- What it does: joins the nut of a ball screw to the clevis that moves a thigh lever, and keeps the nut from turning. Two per machine, 300 a year.
- Datum: front face of the guide ring on the nut; z forward.
- Nut: a nose threaded M20 × 1 stands 10 mm out of the ring.
- Screw: 12 mm diameter; with the rod drawn in, its end reaches z = 63.
- Clevis: M10 thread, 20 mm deep, opening at z = 134 with its pin at z = 174. A 5 mm lock nut sits against it.
- Front bearing: a plain PTFE-lined bush of 25 mm bore, 20 mm long. Over the stroke it covers the rod from z = 8 to 87.
- Load: 1,700 N push or pull, 1.5 N m of torque from the screw; up to 80 strokes a minute, dry.

The rod slides in a dry bush all day, so its surface matters more than its strength. C45 bright bar is turned, hard-chromed and ground to 24.96 mm. That leaves 0.04 mm in the 25 mm bush.

The body is 126 mm long. The rear end is bored and threaded M20 × 1, 16 mm deep, for the nut's nose. Beyond that a 13 mm bore runs to 70 mm, so the screw's end keeps 7 mm of room with the rod drawn in. The front stays solid.

A 20 mm long M10 stud, turned in one piece with the rod, takes lock nut and clevis; 12 mm of thread engage. It is the weakest section: 1,700 N on 58 mm² is 29 MPa.

Both threads are set with thread lock. The clevis swings on its pin but can't turn about the rod's axis, so the rod holds the nut against the screw's torque, and no separate guide key is needed.

The part in FreeCAD (millimetres):

```python
"""Push rod. From its rear end. It is screwed to the ball nut and the clevis with thread lock, and so keeps the nut from turning."""

import FreeCAD as App
import Part
from FreeCAD import Vector

PUSH_ROD_D = 25
PUSH_ROD_L = 126


def turned(*profile):
    """The half section (radius, z) of a round piece about Z."""
    points = [Vector(x, 0, z) for x, z in profile]
    return Part.Face(Part.makePolygon(points + points[:1]))


r, end = PUSH_ROD_D / 2 - 0.02, PUSH_ROD_L + 20
half = turned((10, 0), (r - 0.5, 0), (r, 0.5), (r, PUSH_ROD_L - 1), (r - 1, PUSH_ROD_L), (5, PUSH_ROD_L), (5, end - 1), (4, end), (0, end), (0, 70), (6.5, 70), (6.5, 16), (10, 16))
piece = half.revolve(Vector(0, 0, 0), Vector(0, 0, 1), 360)

result = piece
Part.show(result)
```
